Someone will pull on a hand dryer's supply cable, and the terminals must not feel it. This part presses the cable against the dryer's steel side.

- Steel side: faced with insulating film, two M3 threads 16 mm apart. The cable runs between them, at right angles to the line that joins them.
- Screws may reach at most 6 mm beyond the film's face, because an air duct lies behind.
- Cables: round, 7 to 9.7 mm in diameter, and flat or thin ones down to 3 mm thick. The installer brings the cable, so one part must suit all.
- Pull: 100 N along the cable.
- It touches the sheath of a mains cable: it must insulate and not spread flame.
- Driver access from outside, square to the steel side; screw heads 5.6 mm.
- 10,000 a year.

With friction of 0.3 on both sides of the cable, a 100 N pull needs about 170 N of clamping. That is easy for two M3 screws, so the question is the bar between them.

It is moulded in flame-retardant nylon with 30% glass: 24 × 11 mm and 2.5 mm thick. Two stiffeners, 3 mm high, run along its top. With 170 N in the middle of the 16 mm span, the stress is about 30 MPa. They stand 6.8 mm apart, so the screw heads fit between them.

Underneath, two ribs 0.8 mm high cross the cable and bite into its sheath.

Screws 14 mm long then reach 6 mm past the film when the gap is 4.7 mm, and just catch their threads at 9.7 mm. For flat or thin cable the installer turns the bar over: the stiffeners press instead, and the gap closes to 2.5 mm. Grip on real cables still has to be tested.

CAD program (FreeCAD, mm):

```python
"""Cable clamp."""

import math

import FreeCAD as App
import Part
from FreeCAD import Vector

DRAFT = 1
CLAMP_PITCH = 16
CLAMP_T = 2.5
CLAMP_RIB = 0.8


def rounded_rect(length, width, radius, z):
    """Closed wire of a rectangle with round corners, centred on the Z axis."""
    x, y = length / 2, width / 2
    cx, cy = x - radius, y - radius
    k = radius * math.sqrt(0.5)
    return Part.Wire([
        Part.LineSegment(Vector(-cx, -y, z), Vector(cx, -y, z)).toShape(),
        Part.Arc(Vector(cx, -y, z), Vector(cx + k, -cy - k, z), Vector(x, -cy, z)).toShape(),
        Part.LineSegment(Vector(x, -cy, z), Vector(x, cy, z)).toShape(),
        Part.Arc(Vector(x, cy, z), Vector(cx + k, cy + k, z), Vector(cx, y, z)).toShape(),
        Part.LineSegment(Vector(cx, y, z), Vector(-cx, y, z)).toShape(),
        Part.Arc(Vector(-cx, y, z), Vector(-cx - k, cy + k, z), Vector(-x, cy, z)).toShape(),
        Part.LineSegment(Vector(-x, cy, z), Vector(-x, -cy, z)).toShape(),
        Part.Arc(Vector(-x, -cy, z), Vector(-cx - k, -cy - k, z), Vector(-cx, -y, z)).toShape(),
    ])


def slot(length, width, y, z):
    """Closed wire of a slot along X, length over its round ends."""
    r = width / 2
    x = length / 2 - r
    return Part.Wire([
        Part.LineSegment(Vector(-x, y - r, z), Vector(x, y - r, z)).toShape(),
        Part.Arc(Vector(x, y - r, z), Vector(x + r, y, z), Vector(x, y + r, z)).toShape(),
        Part.LineSegment(Vector(x, y + r, z), Vector(-x, y + r, z)).toShape(),
        Part.Arc(Vector(-x, y + r, z), Vector(-x - r, y, z), Vector(-x, y - r, z)).toShape(),
    ])


def drafted_slot(length, width, y, z, height, draft):
    """Slot-shaped boss from z to z + height, narrowing by draft degrees."""
    inset = abs(height) * math.tan(math.radians(draft))
    base = slot(length, width, y, z)
    end = slot(length - 2 * inset, width - 2 * inset, y, z + height)
    return Part.makeLoft([base, end], True, True)


length = CLAMP_PITCH + 8
inset = CLAMP_T * math.tan(math.radians(DRAFT))
clamp = Part.makeLoft(
    [
        rounded_rect(length, 11, 2, 0),
        rounded_rect(length - 2 * inset, 11 - 2 * inset, 2 - inset, CLAMP_T),
    ],
    True,
    True,
)

# stiffeners beside the screws' heads
stiffeners = [
    drafted_slot(length - 3, 1.8, y, CLAMP_T, 3, DRAFT)
    for y in (-8.6 / 2, 8.6 / 2)
]

ribs = [
    drafted_slot(CLAMP_PITCH - 4, 1.6, y, 0, -CLAMP_RIB, 20)
    for y in (-5 / 2, 5 / 2)
]

holes = [
    Part.makeCylinder(3.4 / 2, CLAMP_T, Vector(x, 0, 0))
    for x in (-CLAMP_PITCH / 2, CLAMP_PITCH / 2)
]

result = clamp.multiFuse(stiffeners + ribs).cut(holes)
Part.show(result)
```
